Design the paint nozzle of a small air-atomising marking gun. The datum is the nose's front face. Behind it the nose is tapped M7x0.75, 9 mm deep, with a 45° countersink from 7.8 mm at the face to 7 mm. The joint must hold paint at 6 bar without a soft seal.

The air cap must be centred by your part. Its 10 mm H8 bore runs from 3.7 to 9.5 mm ahead, narrows at 45° to 6 mm, and at 14 mm closes at 118° to a 2.4 mm air hole, which ends 16.1 mm ahead. The cap's end face is at 17 mm. Air comes from behind and needs a ring of 1.0 to 1.6 mm² round your tip.

A 2 mm needle shuts the paint with 14 N. Its 60° cone runs down to 0.9 mm, and a 2.3 mm point beyond, 0.6 mm at its end, must reach your mouth. Solvents; 1,500 a year.

Solvent and a lapping needle call for stainless steel, turned, with milled flats, and passivated. The tip is 2 mm across, so the air ring is π/4 × (2.4² − 2²) = 1.38 mm². It ends 16.5 mm ahead of the face, just out of the air hole but sheltered by the cap.

The orifice is 1 mm wide and 2.4 mm long. The needle's 0.9 mm point enters it and ends at the mouth, while the cone seats on a matching 60° cone behind. A 4 mm bore feeds it.

A 9 mm hexagon takes the spanner. Its corners are turned to 9.95 mm and centre the cap, and the flats leave about 9 mm² for air, six times the ring. Behind it, an 8 mm neck ends in a 45° cone that seals in the countersink, metal on metal. The M7 thread has a relief next to the cone, so the cone seats before the thread binds.

CAD program (OpenSCAD, mm):

```openscad
/*
Nozzle. x runs back from its tip, so the nose's front face lies at x = 16.5.

Constants named _X count from the air cap's end face, 0.5 mm ahead of the tip.
*/

$fn = 96;
eps = 0.01;

// Length of a drill's point.
function point(d, angle) = d / 2 / tan(angle / 2);

NOZZLE_THREAD_D = 7;
NOZZLE_THREAD_PITCH = 0.75;
NOZZLE_THREAD_RELIEF = 1.3;
NOZZLE_THREAD_NECK = NOZZLE_THREAD_D - 1.4 * NOZZLE_THREAD_PITCH;  // floor of the relief, and small end of the starting chamfer
BREAK = 0.2;  // broken edge
PLAY = 0.05;  // running and centring fits
NOSE_X = 17;
NOZZLE_CONE = 0.4;
CAP_BORE = 10;
NOZZLE_X = 0.5;  // the tip stands out of the air hole
NOZZLE_TIP_D = 2;
NOZZLE_TIP_L = 2.1;
ORIFICE = 1;
NOZZLE_AF = 9;
NOZZLE_HEX_X = 9.5;
NOZZLE_NECK_X = 15.5;
NOZZLE_NECK_D = 8;
NOZZLE_END_X = 24.5;
NOZZLE_BORE = 4;
ORIFICE_L = 2.4;
VALVE_ANGLE = 60;  // the needle seats on a cone behind the orifice
VALVE_END = ORIFICE_L + point(NOZZLE_BORE - ORIFICE, VALVE_ANGLE);

hex_x = NOZZLE_HEX_X - NOZZLE_X;
neck_x = NOZZLE_NECK_X - NOZZLE_X;
cone_x = NOSE_X + NOZZLE_CONE - NOZZLE_X;
end = NOZZLE_END_X - NOZZLE_X;
corners = CAP_BORE - PLAY;

// Revolves an outline of (x, diameter) points about the x axis.
module turned(outline)
    rotate([0, 90, 0])
        rotate_extrude()
            polygon([for (p = outline) [p[1] / 2, p[0]]]);

// the cone behind its neck centres it and seals in the nose
module nozzle()
    turned([
        [0, 0],
        [0, NOZZLE_TIP_D],
        [NOZZLE_TIP_L, NOZZLE_TIP_D],
        [hex_x, corners],
        [neck_x - BREAK, corners],
        [neck_x, corners - 2 * BREAK],
        [neck_x, NOZZLE_NECK_D],
        [cone_x - (NOZZLE_NECK_D - NOZZLE_THREAD_D) / 2, NOZZLE_NECK_D],
        [cone_x, NOZZLE_THREAD_D],
        // male thread, from the relief at its shoulder to its chamfered tip
        [cone_x, NOZZLE_THREAD_NECK],
        [cone_x + NOZZLE_THREAD_RELIEF, NOZZLE_THREAD_NECK],
        [cone_x + NOZZLE_THREAD_RELIEF, NOZZLE_THREAD_D],
        [end - (NOZZLE_THREAD_D - NOZZLE_THREAD_NECK) / 2, NOZZLE_THREAD_D],
        [end, NOZZLE_THREAD_NECK],
        [end, 0],
    ]);

// spanner flats, which also pass the air
module flats()
    translate([-eps, 0, 0])
        rotate([0, 90, 0])
            rotate(30)
                cylinder(d = NOZZLE_AF / cos(30), h = end + 2 * eps, $fn = 6);

difference() {
    intersection() {
        nozzle();
        flats();
    }
    translate([-eps, 0, 0])
        rotate([0, 90, 0])
            cylinder(d = ORIFICE, h = end + 2 * eps);
    turned([
        [VALVE_END - point(NOZZLE_BORE, VALVE_ANGLE), 0],
        [VALVE_END, NOZZLE_BORE],
        [end + eps, NOZZLE_BORE],
        [end + eps, 0],
    ]);
}
```
